We need the driven wheel for the belt stage of a powered joint. The belt is a 2 mm pitch GT type, 12 mm wide, and the wheel must have 107 teeth. The small pulley has flanges and guides the belt.

Take the step on the shaft as zero. From there a hexagon, 6.46 mm across flats, runs 11.5 mm up. The belt lies between 0.5 and 12.5 mm. A fixed bearing boss, 28.5 mm across, comes down to 11.5 mm round the shaft's end, and the shaft can shift about 3 mm sideways under it. The case's floor is at 15 mm. A chain runs 0.75 mm below zero, so nothing may hang under the step.

The belt pulls up to 176 N, which makes 6 N m, at about 2,000 rpm. The case is closed and lightly greased. Ten a year.

A 13 mm wide rim covers the belt with 0.5 mm to spare on each side, but a full-width disc would strike the bearing boss. So the wheel is a dish: a 3 mm web at the bottom, a 62 mm opening above it, and a 14 mm hub that stops at 10 mm, 1.5 mm short of the boss.

I mill it from 7075 plate, which is light and strong enough for 6 N m. The hexagon is broached at 6.5 mm, and adhesive fills the 0.04 mm of play so that reversing torque doesn't knock.

The grooves are only 1.2 mm wide at the bottom and 13 mm long, which is hard on a thin end mill. They are drilled in the solid, opened when the rim is cut, and then flared to 1.6 mm at the mouth. About 2 mm of rim remains under them. Six 14 mm holes lighten the web and leave spokes 5.5 mm wide.

The part in CadQuery (millimetres):

```python
"""Large pulley. The step on the shaft, zero in the brief, lies at Z = 7.5 here; Z points up, as there."""

import math
import cadquery as cq


def polar(r, angle, at=(0, 0)):
    return at[0] + r * math.cos(math.radians(angle)), at[1] + r * math.sin(math.radians(angle))


def turned(point, angle, at=(0, 0)):
    """A point of a frame that lies at `at` and is turned by `angle`; a radius behind x and y is kept."""
    return *polar(point[1], angle + 90, polar(point[0], angle, at)), *point[2:]


BELT_PITCH = 2
BELT_CORD = 0.25
GROOVE_R, GROOVE_SUNK, GROOVE_MOUTH, GROOVE_TIP = 0.6, 0.16, 1.6, 0.15  # the flared groove of a 2MGT pulley
PULLEY_TEETH = 107
FIRST_HEX = 6.5
PULLEY_Z = (7.5, 20.5)


def bends(circles):
    """A band runs anticlockwise round circles (x, y, radius). For each: the angle at which it runs on, its sweep, and the ends of the straight that follows."""
    pairs = list(zip(circles, circles[1:] + circles[:1]))
    out = [math.degrees(math.atan2(b[1] - a[1], b[0] - a[0]) - math.acos((a[2] - b[2]) / math.dist(a[:2], b[:2]))) for a, b in pairs]
    for k, (a, b) in enumerate(pairs):
        way = math.copysign(1, a[2])
        yield a, out[k - 1], way * (way * (out[k] - out[k - 1]) % 360), (polar(a[2], out[k], a), polar(b[2], out[k], b))


def wrap(circles, z):
    """The closed outline of such a band, at height z."""
    band = list(bends(circles))
    outline = cq.Workplane("XY", origin=(0, 0, z)).moveTo(*band[-1][3][1])
    for circle, start, sweep, straight in band:
        outline = outline.threePointArc(polar(circle[2], start + sweep / 2, circle), straight[0]).lineTo(*straight[1])
    return outline.close()


def pulley_radius(teeth):
    return teeth * BELT_PITCH / math.tau - BELT_CORD


def pulley(teeth, z0, z1):
    """Flared grooves with rounded tips, one of them on +X."""
    r = pulley_radius(teeth)
    half = math.degrees(GROOVE_MOUTH / 2 / (r - GROOVE_TIP))
    groove = [(*polar(r - GROOVE_TIP, -half), GROOVE_TIP), (r - GROOVE_SUNK, 0, -GROOVE_R), (*polar(r - GROOVE_TIP, half), GROOVE_TIP)]
    return wrap([turned(circle, 360 * k / teeth) for k in range(teeth) for circle in groove], z0).extrude(z1 - z0)


PULLEY_HUB, PULLEY_HUB_Z, PULLEY_WEB_Z, PULLEY_RIM, PULLEY_HOLES = 14, 17.5, 10.5, 62, 19.5

height = PULLEY_Z[1] - PULLEY_Z[0]
bottom = cq.Workplane("XY", origin=(0, 0, PULLEY_Z[0]))
web = cq.Workplane("XY", origin=(0, 0, PULLEY_WEB_Z))

result = (
    pulley(PULLEY_TEETH, *PULLEY_Z)
    .cut(web.circle(PULLEY_RIM / 2).extrude(PULLEY_Z[1] - PULLEY_WEB_Z))
    .union(web.circle(PULLEY_HUB / 2).extrude(PULLEY_HUB_Z - PULLEY_WEB_Z))
    .cut(bottom.polygon(6, 2 * FIRST_HEX / math.sqrt(3)).extrude(height))
    .cut(bottom.polarArray(PULLEY_HOLES, 0, 360, 6).circle(14 / 2).extrude(height))
)
```
